This plate carries the hydraulic travel drive of a crawler's left track unit. Distances across are from the chain's middle plane, the others from the drive's axis.

- The drive's flange, 284 mm across, seats 72 mm from the middle plane. Its spigot is 210 mm, and twelve M16 screws on a 250 mm circle enter from the motor side.
- The plate is welded to an upright end plate, 15 mm thick, whose near face is 257 mm ahead of the axis. It has two slots for tabs, 40.4 mm high, centred 40 mm below and 50 mm above the axis.
- A 6 mm guard band round the motor is welded to it and reaches out to 196 mm. Outside, the band has a radius of 180 mm about a point 15 mm behind the axis; its straight sides meet the end plate 150 mm above and 105 mm below the axis.
- Loads: 101 kN toward the end plate in the chain's plane, and 8,280 Nm.
- Water must not fill the guard.
- 200 a year.

The pull acts beside the plate and bends it. A 20 mm plate of S355 alone would see 101 kN · 80 mm = 8.1 kNm over a height of 255 mm, about 475 MPa. With the welded band as a flange 106 mm deep, this falls to some 180 MPa, so 20 mm is enough.

The outline is laser-cut and follows the band 4 mm further out, which leaves a land for the weld. Two tabs, 40 mm high and 12 mm long, enter the end plate and place the part before welding.

Welding heat would pull a finished seat out of true. The seat, 290 mm across and 2 mm deep on the chain side, is therefore cut afterwards, together with the 210 mm bore and the twelve 17.5 mm holes. Of four 6 mm holes at a radius of 158 mm, the lowest drains the guard, down to a puddle of about 13 mm.

The part in CadQuery (millimetres):

```python
"""Left drive plate.

The origin is on the drive's axis, in the face toward the chain, 70 mm from the chain's middle plane; x runs ahead, y up, z toward the motor.
SPROCKET_Z and TAB_Z are heights above the ground.
"""

import math
import cadquery as cq

SPROCKET_Z = 290
BEAM_START = 272
END_T = 15
END_X = BEAM_START - END_T
TAB_W = 40
TAB_L = 12
TAB_Z = (250, 340)
GUARD_X = -15
GUARD_R = 180
GUARD_LOW = -105
GUARD_HIGH = 150
DRIVE_PLATE_T = 20
DRIVE_PLATE_LAND = 4
DRIVE_SEAT_D = 290
DRIVE_SEAT = 2
DRAINS, DRAIN_D, DRAIN_R = 4, 6, 158  # they drain the guard, and take the clamps while the seat is cut
DRIVE_PILOT_D, DRIVE_SCREWS, DRIVE_SCREW_R = 210, 12, 125
CLEARANCE = {6: 6.6, 8: 9, 10: 11, 12: 13.5, 16: 17.5}


def polar(r, angle, centre=(0, 0)):
    return centre[0] + r * math.cos(math.radians(angle)), centre[1] + r * math.sin(math.radians(angle))


def tangent(point, r, side, centre=(0, 0)):
    """The angle at which a line from point touches a circle; side 1 is anticlockwise from the point."""
    dx, dy = point[0] - centre[0], point[1] - centre[1]
    return math.degrees(math.atan2(dy, dx) + side * math.acos(r / math.hypot(dx, dy)))


GUARD_CENTRE, GUARD_CORNERS = (GUARD_X, 0), [(END_X, GUARD_HIGH), (END_X, GUARD_LOW)]
GUARD_ANGLES = [tangent(GUARD_CORNERS[0], GUARD_R, 1, GUARD_CENTRE), 360 + tangent(GUARD_CORNERS[1], GUARD_R, -1, GUARD_CENTRE)]


def guard_side(angle, r, x):
    """The point at x on the straight that leaves the guard's round of radius r at that angle."""
    px, py = polar(r, angle, GUARD_CENTRE)
    return x, py - (x - px) / math.tan(math.radians(angle))


def guard_outline(inset, x=END_X):
    """The pear shape of the motor guard, so far inside the band's outer face."""
    r, (top, bottom) = GUARD_R - inset, GUARD_ANGLES
    return (
        cq.Workplane("XY")
        .moveTo(*polar(r, top, GUARD_CENTRE))
        .threePointArc(polar(r, (top + bottom) / 2, GUARD_CENTRE), polar(r, bottom, GUARD_CENTRE))
        .lineTo(*guard_side(bottom, r, x))
        .lineTo(*guard_side(top, r, x))
        .close()
    )


def make_drive_plate():  # the right one; seat, pilot and screw holes are cut on the welded frame, square to the strips that carry the track's rollers
    tabs = (
        cq.Workplane("XY")
        .pushPoints([(END_X, z - SPROCKET_Z) for z in TAB_Z])
        .rect(2 * TAB_L, TAB_W)
        .extrude(DRIVE_PLATE_T)
    )
    pilot_r = DRIVE_PILOT_D / 2 + 1
    seat_z = DRIVE_PLATE_T - DRIVE_SEAT
    pilot_edge = cq.selectors.BoxSelector(
        (-pilot_r, -pilot_r, seat_z - 0.5), (pilot_r, pilot_r, seat_z + 0.5), boundingbox=True
    )
    return (
        guard_outline(-DRIVE_PLATE_LAND)
        .extrude(DRIVE_PLATE_T)
        .union(tabs)
        .faces(">Z")
        .workplane(origin=(0, 0, DRIVE_PLATE_T))
        .cboreHole(DRIVE_PILOT_D, DRIVE_SEAT_D, DRIVE_SEAT)
        .edges(pilot_edge)
        .chamfer(1)
        .faces(">Z")
        .workplane(origin=(0, 0, DRIVE_PLATE_T))
        .polarArray(DRIVE_SCREW_R, 0, 360, DRIVE_SCREWS)
        .hole(CLEARANCE[16])
        .polarArray(DRAIN_R, 0, 360, DRAINS)
        .hole(DRAIN_D)
    )


right = make_drive_plate()

result = right.mirror("XY", (0, 0, DRIVE_PLATE_T / 2))
```
